When a door handle is unlocked, its lever must jump out by itself so that fingers can get behind it. This spring does that. It sits round a 3 mm pivot pin, between two ears 8.4 mm apart. With the lever shut, a flange lies 3.3 mm behind the pin's axis and the underside of the lever's skin 3.3 mm in front; both run at least 11.5 mm down from the pin. The lever hangs downward and opens 40°. There its weight and the lock's still pull it back with about 35 N mm. It is used indoors, and 10,000 are needed a year.

A torsion spring fits round the pin and needs no fixing. I wind it from 1 mm stainless spring wire, 301, on a wire former.

The mean coil diameter is 4.5 mm, which leaves 0.25 mm all round the pin and an outside of 5.5 mm, inside the 6.6 mm between flange and skin. At a pitch of 1.05 mm, 6.5 coils take 7.8 mm of the 8.4 mm between the ears.

Both legs point down the lever and are 11 mm long; one presses on the flange and the other under the skin. They are shown as they sit with the lever shut. Free, they stand 70° further apart.

The legs bend too, and count as another 22 / (3π × 4.5) = 0.5 coil. The rate is 185,000 × 1⁴ / (64 × 4.5 × 7) = 92 N mm per radian. That gives 112 N mm when shut and still 48 N mm at 40°, above the 35 needed.

The model, in CadQuery:

```python
"""Ejector spring, with the lever shut. The pin's axis is Z, down is -Y and the flange lies towards +X.

In place, the spring is turned by SPLAY, 3° anticlockwise about Z, so that both legs touch.
"""

import math

import cadquery as cq

WIRE, COIL_R, COIL_PITCH, COILS = 1, 2.25, 1.05, 6.5
LEGS = 11
SPLAY = 3


def spring_path():
    """Both legs point down the lever: the first lies on the flange, the last under the lever's skin."""
    turns = COILS - 2 * SPLAY / 360
    coil = cq.Wire.makeHelix(COIL_PITCH, turns * COIL_PITCH, COIL_R).Edges()[0]
    start, end = coil.startPoint(), coil.endPoint()
    rise = coil.tangentAt(0)
    splay = math.radians(2 * SPLAY)
    first = cq.Edge.makeTangentArc(
        start - cq.Vector(0, LEGS, 0), cq.Vector(0, rise.y, -rise.z), start
    )
    last = cq.Edge.makeTangentArc(
        end,
        coil.tangentAt(1),
        end + cq.Vector(-LEGS * math.sin(splay), -LEGS * math.cos(splay), 0),
    )
    return cq.Wire.assembleEdges([first, coil, last]), first.startPoint(), first.tangentAt(0)


path, tip, direction = spring_path()
spring = (
    cq.Workplane(cq.Plane(origin=tip, xDir=cq.Vector(1, 0, 0), normal=direction))
    .circle(WIRE / 2)
    .sweep(path, transition="transformed")
)

result = spring
```
